Four of these hold an electronics tray above the steel floor pan of a small guided vehicle, 400 a year in all. The pan is 3 mm thick with a 6.2 mm hole at each place, and nothing may hang below it. The tray is 2 mm aluminium with 5.5 mm holes for M5 x 10 screws, and its underside must lie 60 mm above the pan's top face, because a brake chopper stands underneath.

Tray and contents weigh at most 4 kg. Allow for 3 g sideways when the vehicle hits a floor joint, or 30 N at the top of each post. Fitters take the tray out from above for repairs, with the pan in place.

Thirty newtons at 60 mm is 1.8 N m at the foot, so a slim steel post will do. I turn it from 12 mm S235 bar, which welds well to the pan; the bar's own surface serves as the outside.

A 6 mm spigot, 3 mm long, drops into the pan's hole and ends flush with its underside, where it is welded. The 12 mm shoulder sets the post upright and fixes the height at 60 mm. If the spigot alone took the bending, it would see 1800 / 21 = 85 MPa.

The top is tapped M5, 12 mm deep, with the drill going 4 mm further. The screw enters 8 mm after passing the tray, so it never bottoms. The tray then lifts off with a key from above.

The part in OpenSCAD (millimetres):

```openscad
// Tray post.

$fn = 96;
eps = 0.01;

PITCH = 0.8;  // M5
TAP_BEYOND = 4;  // a blind hole is drilled so far past its thread
PAN_T = 3;
POST_D = 12;
POST_H = 60;
POST_PIN = 6;
POST_TAP = 12;

// A cylinder on the z axis.
module barrel(d, z0, z1) {
    translate([0, 0, z0])
        cylinder(d = d, h = z1 - z0);
}

// A round piece from the (diameter, z) corners of its half section.
module turned(profile) {
    rotate_extrude()
        polygon([for (p = profile) [p[0] / 2, p[1]]]);
}

POST_PROFILE = [
    [POST_PIN - 1, -PAN_T],
    [POST_PIN, 0.5 - PAN_T],
    [POST_PIN, 0],
    [POST_D, 0],
    [POST_D, POST_H - 0.5],
    [POST_D - 1, POST_H]
];

module post() {
    difference() {
        turned(concat([[0, -PAN_T]], POST_PROFILE, [[0, POST_H]]));
        barrel(5, POST_H - POST_TAP, POST_H + eps);
        barrel(5 - PITCH, POST_H - POST_TAP - TAP_BEYOND, POST_H + eps);
    }
}

post();
```
